Supports the front end of a drive tube inside a robot's cast aluminium forearm, and parts the dry forearm from a greased gear room.
- Datum: the forearm's front face; forward is positive.
- Forearm: 70 mm bore, 10 mm deep, around a hollow 60 mm across.
- Wrist casting bolted to that face: recess 71 mm across and 3.2 mm deep, then an open room 56 mm high.
- A gear on the tube starts at +10 mm.
- Tube bearing: sealed, 25 x 37 x 7 mm, at −8 to −1 mm. It must fix the tube lengthways.
- Shaft seal: 25 x 35 x 7 mm, at +1 to +8 mm, facing the grease.
- Radial load from the gear: 1.1 kN peak.
- The arm warms in use; the joint must stay tight, yet come apart for service.
- 300 per year.

The seat has to stay tight as the forearm warms, so the disc is aluminium too. 6061 grows almost as the casting does; steel would lose some of its press.

It is turned from bar. The body is 70.05 mm across, 0.05 mm tight, and goes in chilled. It is 13 mm thick: 10 mm in the forearm and 3 mm in the wrist's recess, where it has about 0.5 mm all round.

A 44 mm boss runs on for 5 mm, which gives the seal its full 7 mm of seat and still leaves 2 mm to the gear.

From behind, a 37.04 mm bore takes the bearing with a gap for retaining compound, since pressing the disc in closes the bore slightly. A shoulder with a 33 mm opening stops the bearing and separates it from the seal, so the tube is fixed lengthways here.

Two M5 holes in the front face take pulling screws.

CAD program (CadQuery, mm):

```python
"""Bearing disc. z runs forward from its rear face, so the forearm's front face is at z = 10."""

import cadquery as cq

SLIP = 0.04
PITCH = {5: 0.8}
B6805 = (25, 37, 7)
TUBE_SEAL = (25, 35, 7)
DISC_SEAT = 70
DISC_PRESS = 0.05

edge = 0.5
flange, length = 13, 18
rim = (DISC_SEAT + DISC_PRESS) / 2
hub = 44 / 2
bearing = (B6805[1] + SLIP) / 2
shoulder = 33 / 2
seal = TUBE_SEAL[1] / 2
bearing_end = 9
seal_start = length - TUBE_SEAL[2]

# Corners (radius, z), with a chamfer on each edge that stands out
outside = [
    (rim - edge, 0),
    (rim, edge),
    (rim, flange - edge),
    (rim - edge, flange),
    (hub, flange),
    (hub, length - edge),
    (hub - edge, length),
]
bore = [
    (bearing + edge, 0),
    (bearing, edge),
    (bearing, bearing_end),
    (shoulder + edge, bearing_end),
    (shoulder, bearing_end + edge),
    (shoulder, seal_start - edge),
    (shoulder + edge, seal_start),
    (seal, seal_start),
    (seal, length - edge),
    (seal + edge, length),
]
disc = (
    cq.Workplane("XZ")
    .polyline(outside + bore[::-1])
    .close()
    .revolve(360, (0, 0), (0, 1))
)

# Half the section of a tapped hole, as (radius, z) under its top
size, depth = 5, 8
core = (size - PITCH[size]) / 2
drilled = depth + 2 * PITCH[size]
tap = (
    cq.Workplane("XZ")
    .polyline([
        (0, 0),
        (size / 2, 0),
        (size / 2, -depth),
        (core, -depth),
        (core, -drilled),
        (0, -drilled - 0.6 * core),
    ])
    .close()
    .revolve(360, (0, 0), (0, 1))
)

for y in (28.5, -28.5):
    disc = disc.cut(tap.translate((0, y, flange)))

result = disc
```
